- The part carries a four-pole motor's magnets, returns their flux, and joins the two end brackets.
- Datum: its front end and the motor's axis.
- Brackets: faces 170 mm apart, each with a spigot 115.92 across and 4 long. An O-ring of 1.5 mm cord, squeezed to 1.2, lies beyond each spigot.
- Eight magnets, 109.9 across outside, in two rows from 19.5 to 159.5. They need a positive stop at the front.
- Flux: 2.4 mWb a pole, half of it returning each way.
- Four M5 tie bolts pass outside on a 133 circle and clamp with 12 kN in all.
- A 2 mm pin stands 3.5 out of the rear bracket, 60 from the axis and in line with a pole. For trimming, the part must turn 4° each way on the motor's axis without meeting the pin.
- Oil splash outside. 6,000 a year.

Flux sets the wall. With 7 mm of mild steel over the magnets' 140 mm, 1.2 mWb gives 1.2 T, well short of saturation. A 110 mm bore thus leads to 124 mm outside, which leaves 2 mm to the tie bolts.

Steel tube is near this shape already, so the part is turned and bored from it, with little to cut away. Both ends are bored to 116 mm, 5.2 mm deep: 4 for the spigot and 1.2 for the O-ring. The 4 mm rim that remains takes 12 kN at about 11 MPa on its chamfered face.

In front of the magnets the bore is 108 mm. The 1 mm step at 19.5 mm is their stop. In the rear face, a curved slot 2.5 mm wide and 4.5 mm deep takes the pin and allows the 4° of trim each way.

The model, in build123d:

```python
"""Yoke. Z runs backward from the motor's flange face, so the yoke's front end is at Z = 10."""

from build123d import *

LEAD_IN = 0.5
CORD_GAP = 1.2
FLANGE_T = 10
YOKE_D, YOKE_END = 124, 180
YOKE_BORE = 110
MAGNET_STOP_D = 108
REGISTER_D = 116
SPIGOT = 4
REGISTER = SPIGOT + CORD_GAP
PIN_R = 60
PIN_ANGLE = 225
PIN_DEPTH = 4.5
PIN_SLOT, NEUTRAL_TRIM = 2.5, 4  # the yoke turns so many degrees each way to set the neutral, and the tie bolts then clamp it
MAGNET_L = 70
CORE_Z = 39.5
LAMINATION_T = 0.5
LAMINATIONS = 240
CORE_L = LAMINATIONS * LAMINATION_T
CORE_MID = CORE_Z + CORE_L / 2
MAGNET_Z = CORE_MID - MAGNET_L


def outline(corners, plane=Plane.XY):
    """A closed figure; a corner (x, y, radius) is rounded."""
    if sum(a[0] * b[1] - b[0] * a[1] for a, b in zip(corners, [*corners[1:], corners[0]])) < 0:
        corners = corners[::-1]
    with BuildSketch(plane) as figure:
        Polygon(*[c[:2] for c in corners], align=None)
        for x, y, radius in (c for c in corners if len(c) == 3):
            fillet(figure.vertices().sort_by_distance((x, y, 0))[0], radius)
    return figure.sketch


outside, register, bore, stop, c = YOKE_D / 2, REGISTER_D / 2, YOKE_BORE / 2, MAGNET_STOP_D / 2, LEAD_IN
end = [(register, REGISTER), (register, c), (register + c, 0), (outside - c, 0), (outside, c)]
inside = [(bore, YOKE_END - REGISTER), (bore, MAGNET_Z), (stop, MAGNET_Z), (stop, FLANGE_T + REGISTER)]
with BuildPart() as yoke:
    revolve(outline([*[(r, FLANGE_T + z) for r, z in end], *[(r, YOKE_END - z) for r, z in reversed(end)], *inside], Plane.XZ), Axis.Z)
    with BuildSketch(Plane.XY.offset(YOKE_END)):
        with BuildLine(mode=Mode.PRIVATE):
            trim = CenterArc((0, 0), PIN_R, PIN_ANGLE - NEUTRAL_TRIM, 2 * NEUTRAL_TRIM)
        SlotArc(trim, PIN_SLOT)
    extrude(amount=-PIN_DEPTH, dir=(0, 0, 1), mode=Mode.SUBTRACT)

result = yoke.part
```
